We need the load-bearing top of a rack-lifting robot. Origin: the deck's middle, tail positive.

It rests on four posts at x = ±75, y = ±152, through rubber pads 32 across and 3 thick. Each post takes two shoulder screws, 9 to each side of its centre along x: shoulder 8 × 10 standing on the post, head 13 × 5.5. Posts must not be forced sideways when the deck bends. A 4 mm mat covers the top, with a 15 mm hole over each head, and the heads must stay below its face.

The rack weighs 300 kg and may rest on the long edges only, with 1.7 kN on one of them, centred up to 100 behind the deck's middle. A mast 146 wide stands at the nose, its rear face at y = -275. Below, a switch strip 12 × 3 follows a line 360 wide from y = -220 to 292, with a 152 wide loop to y = -264; it should hang 1 below. Stay inside 470 × 785. The robot has a tight mass limit. 100 a year.

Mass decides the material. At 428 × 724 × 10 the plate weighs under 8 kg in 6061 aluminium and over 22 in steel. The worst edge load acts 139 from the posts: 1,700 × 139 = 236 N m. With its centre 100 behind the middle, the rear post takes (152 + 100) / 304 = 83% of that, 196 N m. Even if only 100 mm of plate worked there, less a 15 mm counterbore, that is 138 MPa. 6061-T6 yields at 240, 1.7 times as much.

The outline is cut by laser, with bowed ends, round corners and a notch 164 wide that leaves 7 behind the mast and 9 beside it. A router cuts the rest.

The screw holes are 9 for the 8 mm shoulders, so the deck floats 0.5 each way. Counterbores 3 deep leave 7 of plate; with the 3 mm pad that equals the shoulder's 10. The screws therefore don't squeeze the pads, and the heads end 1.5 below the mat's top.

A groove 13 wide and 2 deep holds the switch strip. Both outer edges are broken by 0.5, because hands meet them.

The model, in CadQuery:

```python
"""Deck plate. Its underside is z = 0."""

import math
import cadquery as cq

LENGTH = 785
SIDES = (1, -1)  # left, right; or tail, nose
CLEAR = {3: 3.4, 4: 4.5, 5: 5.5, 6: 6.6, 8: 9, 10: 11}
EDGE_BREAK = 0.5  # at 45 degrees, on the plates' cut edges that a hand meets
JACK_X, JACK_Y = 75, 152  # the posts stand so far to each side of the origin
POST_SCREWS = 18
DECK_W = 428
DECK_L = 724
DECK_R = 35
DECK_BOW = 1100
DECK_T = 10
NOTCH_W, NOTCH_Y = 164, -268
DECK_COUNTERBORE = (15, 3)
EDGE_W = 12
EDGE_GROOVE = 2
EDGE_PLAY = 0.5
EDGE_IN = 2
UPPER_W = 378
UPPER_Y = (-229, 301)
UPPER_R = 40
LID_IN = 7
SHELF_W = 156


def grid(dx, dy, x=0, y=0):
    """The corners of a rectangle about (x, y); two points if a side is 0."""
    return sorted({(x + i * dx / 2, y + j * dy / 2) for i in SIDES for j in SIDES}, reverse=True)


JACKS = grid(2 * JACK_X, 2 * JACK_Y)
DECK_SCREWS = [p for x, y in JACKS for p in grid(POST_SCREWS, 0, x, y)]


def bowed(width, length, corner, bow, height):
    """A plate with straight sides, bowed ends and round corners."""
    x, y = width / 2, length / 2 - bow + math.sqrt(bow**2 - width**2 / 4)
    return (
        cq.Workplane("XY")
        .moveTo(-x, -y)
        .threePointArc((0, -length / 2), (x, -y))
        .lineTo(x, y)
        .threePointArc((0, length / 2), (-x, y))
        .close()
        .extrude(height)
        .edges("|Z")
        .fillet(corner)
    )


def span(width, y0, y1, r, height):
    """A rectangular block with round corners, from y0 to y1."""
    return (
        cq.Workplane("XY", origin=(0, (y0 + y1) / 2, 0))
        .rect(width, y1 - y0)
        .extrude(height)
        .edges("|Z")
        .fillet(r)
    )


def edge_outline(inset):
    """The switch strip's outer line, or a line so far inside it, as deep as the groove."""
    lid, shelf = LID_IN + EDGE_IN + inset, EDGE_IN + inset
    upper = span(UPPER_W - 2 * lid, UPPER_Y[0] + lid, UPPER_Y[1] - lid, UPPER_R - lid, EDGE_GROOVE)
    lower = span(SHELF_W - 2 * shelf, NOTCH_Y + 2 + shelf, 0, 18 - shelf, EDGE_GROOVE)
    return (
        upper.union(lower)
        .edges("|Z")
        .filter(lambda e: abs(abs(e.Center().x) + shelf - SHELF_W / 2) + abs(e.Center().y - UPPER_Y[0] - lid) < 0.01)
        .fillet(4 + inset)
    )


def deck_blank():
    return (
        bowed(DECK_W, DECK_L, DECK_R, DECK_BOW, DECK_T)
        .cut(span(NOTCH_W, -LENGTH, NOTCH_Y, 18, DECK_T))
        .edges("|Z")
        .edges("<Y")
        .fillet(8)
    )


def make_deck_plate():
    groove = edge_outline(-EDGE_PLAY).cut(edge_outline(EDGE_W + EDGE_PLAY))
    return (
        deck_blank()
        .faces("<Z or >Z")
        .edges()
        .chamfer(EDGE_BREAK)
        .cut(groove)
        .faces(">Z")
        .workplane(origin=(0, 0, 0))
        .pushPoints(DECK_SCREWS)
        .cboreHole(CLEAR[8], *DECK_COUNTERBORE)
    )


result = make_deck_plate()
```
